A vacuum pump's shaft floats in magnetic bearings. This part lets two ring magnets pull the shaft up and down, and it stops the shaft if it rises too far. Heights are from the lower magnet's top face.

- Upper magnet: underside at 7 mm, bore 28 mm. Running gap 0.4 mm at each magnet.
- Magnet poles: 28 to 38 mm and 60 to 86 mm across. The room between the magnets is 70 mm across.
- Touchdown bearing: inner ring, bore 20 mm, starts at 20 mm. Leave 0.15 mm before contact.
- Shaft: 13.99 mm diameter from 4 mm up to a 19.76 mm shoulder at 19.85 mm, M10 thread below. A nut presses from beneath.
- Pull up to 300 N either way, at 32,500 rpm.
- It is a balancing plane for M5 x 5 set screws. It comes off after balancing and must return to the same centre and angle.
- Dry nitrogen, up to 80 °C. 400 a year.

The magnets need steel they can attract, and the bearing needs a hard face to land on. Stainless 420 is magnetic and hardens, so the disc is turned, hardened where the hub lands, and ground.

Two 0.4 mm gaps in a 7 mm space leave a disc 6.2 mm thick. At the inner pole's edge it offers the flux 2π × 19 × 6.2 = 740 mm², more than the pole's own 518 mm². Its 68 mm diameter overlaps the outer pole by 4 mm a side and clears the room by 1 mm.

A 24 mm hub rises through the upper magnet to the shaft's shoulder, 19.45 mm in all. It is wider than the bearing's 20 mm bore, so it meets the inner ring.

The 14 mm bore has 0.005 mm of play a side, which brings the disc back to its balanced centre. Disc and shaft are match-marked before the disc comes off, so that its screws return to the same angle. Six M5 holes run through, and a 5 mm screw stays below both faces.

The rim moves at 116 m/s, which stresses the bore to about 0.83 × 7,700 × 116² = 86 MPa.

The model, in build123d:

```python
"""Thrust disc. Z = 0 is its underside, 0.4 mm above the lower magnet's top face."""

from types import SimpleNamespace as Sizes
from build123d import *

ROTOR_SCREWS = Sizes(m=6, r=24, n=6, start=0)
TRIM_HOLES = Sizes(m=5, r=ROTOR_SCREWS.r, n=6, start=30)  # through the disc, for the balance screws
STUB_R = 7
MAGNET_GAP = 0.4
TOUCH_GAP = 0.15
YOKE_H = 13
YOKE_GAP = 7
DISC_R = 34
SHAFT_NUT_R = 12
DISC_T, DISC_H = YOKE_GAP - 2 * MAGNET_GAP, YOKE_GAP + YOKE_H - MAGNET_GAP - TOUCH_GAP
DISC = [(STUB_R, 0, 0.3), (DISC_R, 0, 0.3), (DISC_R, DISC_T, 0.3), (SHAFT_NUT_R, DISC_T, 1), (SHAFT_NUT_R, DISC_H, 0.3),
        (STUB_R, DISC_H, 0.5)]


def corners(profile):
    """A half section's points, with its chamfers cut."""
    points = []
    for before, (r, z, *edge), after in zip(profile[-1:] + profile, profile, profile[1:] + profile[:1]):
        here = Vector(r, z)
        points += [here + (Vector(p[:2]) - here).normalized() * edge[0] for p in (before, after)] if any(edge) else [here]
    return [(p.X, p.Y) for p in points]


def section(profile, *grooves):
    with BuildSketch(Plane.XZ) as half:
        Polygon(*corners(profile), align=None)
        for groove in grooves:
            with Locations((groove.r, groove.z0)):
                Rectangle(5, groove.z1 - groove.z0, align=Align.MIN, mode=Mode.SUBTRACT)
    return half.sketch


def circle(screws, z=0):
    return [Rot(0, 0, screws.start + k * 360 / screws.n) * Pos(screws.r, 0, z) for k in range(screws.n)]


with BuildPart() as part:
    revolve(section(DISC))
    with Locations(*circle(TRIM_HOLES)):
        Hole(TRIM_HOLES.m / 2)

result = part.part
```
